The end segment of a prosthetic index finger is built in two halves that meet on its mid-plane. Design the half on the little-finger side. Datum: the middle joint's axis on that plane, x along the open finger, z toward the palm side.

- Turns on a 2.97 mm pivot at (0, 0), between steel plates that end in a 4 mm radius round it and whose inner faces lie 3.9 mm from the mid-plane. It folds 94 degrees toward the palm.
- A 1.52 mm strut on the mid-plane pulls a 2 mm pin, 6 mm long, at (2.6, 3.6). Its 330 N are shared by the halves.
- A rubber pad covers the palm side of the fingertip, glued to both halves. The fingertip's axis starts at (22.6, 4.4), rises at 29 degrees and is 18.5 mm long. The pad's flat back lies 0.6 mm above that axis, with a key 4 mm long, 2 mm wide and 1.2 mm deep on the mid-plane, from 5.5 to 9.5 mm along the axis.
- The pad takes 32 N.
- It must come apart for repair.
- 1,000 a year.

The rounded outside, strut slot and pad seat all open toward the mid-plane or outward, so a half moulds without slides. PA6-GF30 has the stiffness for the joint.

This half takes 165 N from the strut's pin. A flanged bronze bush, 3 mm across and 2.1 mm long, spreads it: 165 / (3 × 2.1) = 26 MPa in the nylon. The bush has a blind seat, so it can't work outward. The slot is 1.07 mm deep and takes half the strut and the bush's flange.

Beside the joint the half is cut back to 3.8 mm, which leaves 0.1 mm to the steel plate. The pivot hole is reamed to 3.03 mm after moulding.

Two thread-forming 1.6 mm screws close the segment, one near the bend and one near the tip. Their heads sink into this half and seat 1.8 mm from the mid-plane. The pad is glued across both halves, so a repair starts by peeling it off and ends with a new one. A pocket 3.6 mm deep between joint and bend takes out the thick middle, which would otherwise sink as it cools.

With that pocket alone the fingertip would be solid under the pad, up to 4.7 mm thick, and would sink too. A second pocket from the mid-plane cores it, 2.5 mm deep and 1.8 mm high, centred 2.6 mm below the fingertip's axis and running from 2 to 9 mm along it. It leaves 1.1 mm under the pad's key. The bend would be 4.6 mm thick on the palm side of its screw and 4 mm behind it, the nose beyond the other screw 3.8 mm, and the corner between the strut's slot and the first pocket some 4 mm. Four round pockets, 1.6 mm across and 2.5 mm deep, core these places at (20.3, 5.1), (19.2, -0.4), (36.8, 10.5) and (7.4, -1.5).

CAD program (CadQuery, mm):

```python
"""Index distal cap."""

import math
import cadquery as cq

DRAFT = 1.5
MIDDLE = 23.0  # middle joint to the fixed bend
REST = 11.0    # bend of the middle joint with the hand open
TIP = 18.5     # fixed bend to fingertip
TIP_BEND = 18
PIVOT_D = 3.0
PRESS = 0.02
STRUT_EYE = (2.6, 3.6)
LUG_HALF = 3.8
HUB_SLOT = 1.07
EYE_BUSH_D = 3.0
EYE_BUSH_L = 2.1
PAD_START, PAD_SEAT, PAD_KEY = 1.0, 0.6, (5.5, 9.5, 1.0, 1.2)  # key: from, to, half width, depth
HALF_SCREW_SEAT, FACET_DEPTH = 1.8, 0.9
INDEX_POCKETS = [(7.4, -1.5), (19.2, -0.4), (20.3, 5.1), (36.8, 10.5)]  # core the index finger's joint, bend and nose


def polar(r, angle, about=(0, 0)):
    return about[0] + r * math.cos(math.radians(angle)), about[1] + r * math.sin(math.radians(angle))


def joined(work, arcs):
    """Draws corners (start, middle, end), each an arc or a point, with straight lines between them."""
    work = work.moveTo(arcs[0][0].x, arcs[0][0].y)
    for k, (a, m, b) in enumerate(arcs):
        if k > 0:
            work = work.lineTo(a.x, a.y)
        if (a - b).Length > 1e-6:
            work = work.threePointArc(m, b)
    return work.close()


def contour(corners):
    """A polygon of corners (x, y, radius)."""
    points, arcs = [cq.Vector(c[0], c[1]) for c in corners], []
    for k, (p, corner) in enumerate(zip(points, corners)):
        u, v = (points[k - 1] - p).normalized(), (points[(k + 1) % len(points)] - p).normalized()
        half, r = math.acos(u.dot(v)) / 2, corner[2]
        arcs.append((p + u * (r / math.tan(half)), p + (u + v).normalized() * (r / math.sin(half) - r), p + v * (r / math.tan(half))))
    return arcs


def belt(circles):
    """The outline of a belt laid anticlockwise round circles (x, y, radius)."""
    normals = []
    for (x0, y0, r0), (x1, y1, r1) in zip(circles, circles[1:] + circles[:1]):
        normals.append(math.degrees(math.atan2(y1 - y0, x1 - x0) - math.acos((r0 - r1) / math.hypot(x1 - x0, y1 - y0))))
    arcs = []
    for k, (x, y, r) in enumerate(circles):
        sweep = (normals[k] - normals[k - 1]) % 360
        arcs.append(tuple(cq.Vector(*polar(r, normals[k - 1] + sweep * t, (x, y))) for t in (0, 0.5, 1)))
    return arcs


def along_y(outline, y0, y1):
    """Extrudes an outline drawn in (x, z)."""
    return joined(cq.Workplane("XZ", origin=(0, y0, 0)), outline).extrude(y0 - y1)


def drafted_y(first, y0, second, y1):
    """Joins two like outlines drawn in (x, z) by sloping walls."""
    work = joined(cq.Workplane("XZ", origin=(0, y0, 0)), first)
    return joined(work.workplane(offset=y0 - y1), second).loft(ruled=True)


def arch(x, z0, z1, up, fullness, spans=12):
    """Half a section from z0 to z1 that rises by up along Y. Fullness 2 is an ellipse."""
    centre, width = (z0 + z1) / 2, (z1 - z0) / 2
    inward = math.tan(math.radians(DRAFT)) * up
    fine = []
    for k in range(121):
        c, s = math.cos(k * math.pi / 120), math.sin(k * math.pi / 120)
        power = 2 / fullness
        fine.append((math.copysign(abs(c) ** power, c), s ** power if 0 < k < 120 else 0))
    run = [0.0]
    for p, q in zip(fine, fine[1:]):
        run.append(run[-1] + math.hypot((q[0] - p[0]) * width, (q[1] - p[1]) * up))
    points = [cq.Vector(x, 0, z0)]
    for k in range(1, spans):
        s = run[-1] * k / spans
        i = max(j for j in range(120) if run[j] <= s)
        t = (s - run[i]) / (run[i + 1] - run[i])
        wide, high = (p + (q - p) * t for p, q in zip(fine[i], fine[i + 1]))
        points.append(cq.Vector(x, up * high, centre - (width - inward * high) * wide))
    points.append(cq.Vector(x, 0, z1))
    ways = [cq.Vector(0, way * up, inward).normalized() * (run[-1] / spans) for way in (1, -1)]
    return cq.Edge.makeSpline(points, tangents=ways, parameters=[float(k) for k in range(spans + 1)], scale=False)


def even(rows, count):
    """Rows at even steps, on curves that pass through the given ones without overshoot."""
    steps = [math.hypot(b[0] - a[0], max(abs(v - u) for u, v in zip(a[1:4], b[1:4]))) for a, b in zip(rows, rows[1:])]
    rates = [[(v - u) / h for u, v in zip(a, b)] for a, b, h in zip(rows, rows[1:], steps)]
    slopes = [rates[0], *([2 * p * q / (p + q) if p * q > 0 else 0 for p, q in zip(a, b)] for a, b in zip(rates, rates[1:])), rates[-1]]
    out = []
    for i in range(count):
        s, k = i * sum(steps) / (count - 1), 0
        while k < len(steps) - 1 and s > steps[k]:
            s, k = s - steps[k], k + 1
        t, h = s / steps[k], steps[k]
        out.append([(1 + 2 * t) * (1 - t) ** 2 * a + t * (1 - t) ** 2 * h * p + t * t * (3 - 2 * t) * b + t * t * (t - 1) * h * q
                    for a, b, p, q in zip(rows[k], rows[k + 1], slopes[k], slopes[k + 1])])
    return out


def digit_body(rows):
    """The half at +Y of a finger along X through rows (x, z0, z1, half width, fullness)."""
    wires = []
    for x, z0, z1, half, fullness in even(rows, 26):
        back = cq.Edge.makeLine(cq.Vector(x, 0, z1), cq.Vector(x, 0, z0))
        wires.append(cq.Wire.assembleEdges([arch(x, z0, z1, half, fullness), back]))
    return cq.Workplane(obj=cq.Solid.makeLoft(wires))


def distal_rows():
    rows, bend = [], math.radians(TIP_BEND)
    for back, low, high, half in [(MIDDLE - 2.0, -3.9, 2.6, 4.6), (MIDDLE - 4.5, -5.2, 4.4, 5.5), (MIDDLE - 8.5, -5.5, 6.2, 5.8)]:
        rows.append((-back * math.cos(bend), back * math.sin(bend) + low, back * math.sin(bend) + high, half, 2.5))
    rows += [(-1.0, -5.6, 4.7, 5.5, 2.5), (3.0, -5.0, 4.4, 5.2, 2.5), (9.0, -4.7, 4.6, 5.2, 2.5)]
    return rows + [(TIP - back, -4.4 * size, 4.0 * size, 5.0 * size, 2.4) for back, size in [(5.0, 1), (2.5, 0.88), (1.0, 0.64), (0.25, 0.35), (0, 0.1)]]


def pad_seat(grow=0.0):
    return contour([(PAD_START - grow, PAD_SEAT - grow, 3.5), (30, PAD_SEAT - grow, 0), (30, 9, 0), (PAD_START - 1.5 - grow, 9, 0)])


def grip_facet(drop=0.0):
    """The flat on the palm side of a distal segment, from the ridge ahead of its hub to the pad."""
    (x0, _, z0, *_), (x1, _, z1, *_) = distal_rows()[2:4]
    corners = [(x0, z0 + 0.3, 0), (x0 + 3, z0 + 3 * (z1 - z0) / (x1 - x0) - FACET_DEPTH, 4.0), (x1 + 2, z1 - FACET_DEPTH - 0.7, 0), (x1 + 2, 20, 0), (x0, 20, 0)]
    return contour([(x, z - drop, r) for x, z, r in corners])


def hub_outline(grow=0.0):
    return belt([(0, 0, 4.1 + grow), (5.0, -0.4, 2.6 + grow), (*STRUT_EYE, 2.8 + grow)])


# The fingertip's frame at the fixed bend, seen from the middle joint
bend_x, bend_z = polar(MIDDLE, REST)
tip_frame = cq.Location((bend_x, 0, bend_z), (0, 1, 0), -REST - TIP_BEND)


def from_tip(x, z):
    """A point of the fingertip's frame, seen from the middle joint."""
    return (tip_frame * cq.Location((x, 0, z))).toTuple()[0]


# The fingertip, with the pad's seat and groove
tip = (
    digit_body(distal_rows())
    .cut(drafted_y(pad_seat(), -0.01, pad_seat(0.07), 6.5))
    .cut(drafted_y(grip_facet(), -0.01, grip_facet(0.2), 6.5))
    .cut(along_y(contour([
        (PAD_KEY[0], PAD_SEAT - PAD_KEY[3], 0), (PAD_KEY[1], PAD_SEAT - PAD_KEY[3], 0),
        (PAD_KEY[1], PAD_SEAT + 0.5, 0), (PAD_KEY[0], PAD_SEAT + 0.5, 0),
    ]), -1, PAD_KEY[2]))
)

# The half of a distal segment at +Y
half = (
    cq.Workplane(obj=tip.val().moved(tip_frame))
    .cut(along_y(contour([(-6, -8, 0), (4.6, -8, 0), (4.8, 1.5, 3), (9.0, 9.0, 0), (-6, 9.0, 0)]), LUG_HALF, 8))
    .union(drafted_y(hub_outline(0.05), 0, hub_outline(), LUG_HALF))
)

# The seats of the screw heads
for x, _, z in [from_tip(-1.5, -2.0), from_tip(TIP - 6.5, -1.6)]:
    half = half.cut(cq.Workplane("XZ", origin=(x, 0, z)).circle(0.9).extrude(-HALF_SCREW_SEAT - 1))
    half = half.cut(cq.Workplane(obj=cq.Solid.makeCone(
        1.45, 1.52, 7 - HALF_SCREW_SEAT, cq.Vector(x, HALF_SCREW_SEAT, z), cq.Vector(0, 1, 0))))

# The strut's slot with a blind seat for its bush
half = half.cut(along_y(contour([(-6, -2.2, 0), (6.0, -2.2, 3), (6.4, 9, 0), (-6, 9, 0)]), -1, HUB_SLOT))
half = half.cut(
    cq.Workplane("XZ", origin=(STRUT_EYE[0], 0, STRUT_EYE[1]))
    .circle(EYE_BUSH_D / 2 - PRESS)
    .extrude(-HUB_SLOT - EYE_BUSH_L)
)

# Pockets
ends = [polar(10.8, REST + 1), polar(MIDDLE - 7.0, REST - 0.5)]
half = half.cut(drafted_y(belt([(*p, 3.0) for p in ends]), -1, belt([(*p, 2.5) for p in ends]), 3.6))
ends = [from_tip(x, -2.6) for x in (2.9, 8.1)]  # under the pad
half = half.cut(drafted_y(belt([(x, z, 0.92) for x, _, z in ends]), -1, belt([(x, z, 0.85) for x, _, z in ends]), 2.5))
for x, z in INDEX_POCKETS:
    half = half.cut(cq.Workplane(obj=cq.Solid.makeCone(0.82, 0.76, 3.5, cq.Vector(x, -1, z), cq.Vector(0, 1, 0))))

# A pivot hole is reamed after moulding
result = half.cut(cq.Workplane("XZ").circle((PIVOT_D + 0.03) / 2).extrude(20, both=True))
```
